This is the removable hatch low on the robot's left flank. It comes off by hand, without tools, and must stay on over door sills. We need 1,500 a year.

Coordinates: x outward from the robot's middle, y rearward, z up from the floor. The opening runs from y = -152.4 to 51.4, with its top at z = 103.4 and top corners of R8.4; it is open below, where the skirts end at z = 28. The flank is a cylinder of R1750 about x = -1502, y = 70.

Two steel tabs, 3 mm thick and 20 mm wide, hang behind it down to z = 70. Their outer faces stand at x = 225 (y = -128) and x = 242 (y = 39). At z = 78 the front tab has a 4.2 mm hole, the rear one a slot 7.2 mm long.

The bumper, whose face lies 1.6 mm inside the flank, slides 10 mm rearward behind the front edge and may drag with 15 N.

Steel tabs and bare hands suggest magnets, with pegs to set the position. At each tab the hatch has a cup 16 mm across for a glued 12 × 3 mm magnet, and below it a 3.7 mm peg that passes through the tab. The front peg locates in the round hole. The rear one has the slot, so shrinkage of the long moulding doesn't matter. With 15 N at about 10 mm, the front peg's root sees 25 MPa.

The wall is 3 mm thick, follows the R1750 flank and stays 0.8 mm inside the opening's sides and top. Over the first 13 mm its inside is cut back, down to 1.3 mm at the front edge, so the bumper slides under it with 0.3 mm to spare.

PC-ABS takes kicks, and moulded in colour it shows scratches less than paint does. The deeper front cup is cored out behind its magnet, to keep a thick lump from sinking the outer face.

The model, in FreeCAD:

```python
"""Left hatch."""

import math

import FreeCAD as App
import Part
from FreeCAD import Vector

X, Z = Vector(1, 0, 0), Vector(0, 0, 1)
FAR = 700
HALF_WIDTH, NOSE, TAIL, WIDEST_Y = 248, 282, 274, 70  # the plan at the belt line
FRONT_BOW, SIDE_BOW, REAR_BOW = 920, 1750, 1400
FRONT_CORNER, REAR_CORNER = 120, 75
SKIRT_Z = 28
BELT_Z = 152
WALL, GAP, DRAFT = 3, 0.4, 0.012  # moulded wall, half a seam, slope of bosses
BUMPER_TRAVEL = 10
LAP = 1.3
HATCH_Y, HATCH_Z, HATCH_R = (-152, 51), 103, 8
PLATE = 3
HATCH_TABS = ((225, -128), (242, 39))
MAGNET_Z = 93
PEG_Z = 78


def rod(point, d, length, end=None):
    """A round body from this point along x; end: its diameter at the far end."""
    if end is None:
        return Part.makeCylinder(d / 2, length, point, X)
    return Part.makeCone(d / 2, end / 2, length, point, X)


def arcs(inset):
    """The left half of the plan: five tangent arcs (centre, radius, from, to), nose to tail."""
    side_r = SIDE_BOW - inset
    side = complex(HALF_WIDTH - SIDE_BOW, WIDEST_Y)
    angle = lambda v: math.atan2(v.imag, v.real)
    ends = []
    for way, reach, bow, corner in ((-1, NOSE, FRONT_BOW, FRONT_CORNER), (1, TAIL, REAR_BOW, REAR_CORNER)):
        centre, r = complex(0, way * (reach - bow)), corner - inset
        apart, a, b = side - centre, bow - inset - r, side_r - r
        along = (a * a - b * b + abs(apart) ** 2) / (2 * abs(apart))
        across = math.sqrt(a * a - along * along)
        knee = max((centre + apart / abs(apart) * complex(along, s * across) for s in (1, -1)), key=lambda v: v.real)
        ends.append((centre, bow - inset, knee, r, angle(knee - centre), angle(knee - side)))
    (c0, r0, k0, q0, a0, b0), (c1, r1, k1, q1, a1, b1) = ends
    return (c0, r0, -math.pi / 2, a0), (k0, q0, a0, b0), (side, side_r, b0, b1), (k1, q1, b1, a1), (c1, r1, a1, math.pi / 2)


def skin_x(y, inset):
    """How far out the skin lies at y."""
    c, r, *_ = next(a for a in arcs(inset) if y <= a[0].imag + a[1] * math.sin(a[3]))
    return c.real + math.sqrt(r * r - (y - c.imag) ** 2)


def station(s, height, inset):
    """The point that lies s round the plan from the nose, by the left."""
    lengths = [r * (b - a) for _, r, a, b in arcs(0)]
    left, k = s, 0
    while k < 4 and left > lengths[k]:
        left, k = left - lengths[k], k + 1
    c, r, a, b = arcs(inset)[k]
    turn = a + (b - a) * left / lengths[k]
    return Vector(c.real + r * math.cos(turn), c.imag + r * math.sin(turn), height)


def side_rail(height, inset, steps=80):
    """A curve along the left side of the robot, nose to tail."""
    half = sum(r * (b - a) for _, r, a, b in arcs(0))
    points = [station(half * i / steps, height, inset) for i in range(steps + 1)]
    curve = Part.BSplineCurve()
    curve.interpolate(Points=points, Parameters=[float(i) for i in range(steps + 1)])
    return points, curve.toShape()


def base_wall():
    """The left half of the wall, from below the skirt to the belt line."""
    low = SKIRT_Z - 5
    outer_points, outer = side_rail(low, 0)
    inner_points, inner = side_rail(low, WALL)
    tail = Part.LineSegment(outer_points[-1], inner_points[-1]).toShape()
    nose = Part.LineSegment(inner_points[0], outer_points[0]).toShape()
    return Part.Face(Part.Wire([outer, tail, inner, nose])).extrude(Z * (BELT_Z - low))


def hatch_block(grown):
    """The hatch's outline, drawn along x, with its top corners rounded."""
    (front, back), top = HATCH_Y, HATCH_Z + grown
    block = Part.makeBox(FAR - 100, back - front + 2 * grown, top - SKIRT_Z, Vector(100, front - grown, SKIRT_Z))
    corners = [e for e in block.Edges if e.BoundBox.XLength > 1 and e.CenterOfMass.z > top - 0.1]
    return block.makeFillet(HATCH_R + grown, corners)


MAGNETS = [(x, y, MAGNET_Z) for x, y in HATCH_TABS]

hatch = base_wall().common(hatch_block(-GAP))

# Bevels the inside of the front edge, so that the bumper slides under it
edge = HATCH_Y[0]
hatch = hatch.cut(Part.makeBox(skin_x(edge, 0) - LAP, edge + 3 * BUMPER_TRAVEL + FAR, FAR, Vector(0, -FAR, 0)))

for x, y, z in MAGNETS:  # a cup for a magnet and a peg, at each chassis tab
    reach = skin_x(y, WALL / 2) - x
    cup = rod(Vector(x, y, z), 16, reach, 16 + 2 * DRAFT * reach)
    peg = rod(Vector(x - PLATE, y, PEG_Z), 3.7, reach + PLATE, 3.7 + 2 * DRAFT * (reach + PLATE))
    hatch = hatch.fuse(cup).fuse(peg)
    hatch = hatch.cut(rod(Vector(x, y, z), 12.1, 3))
    if reach > 8:
        hatch = hatch.cut(rod(Vector(x, y, z), 10, reach - WALL / 2 - 0.4, 10 - 2 * DRAFT * reach))

result = hatch.removeSplitter()
Part.show(result)
```
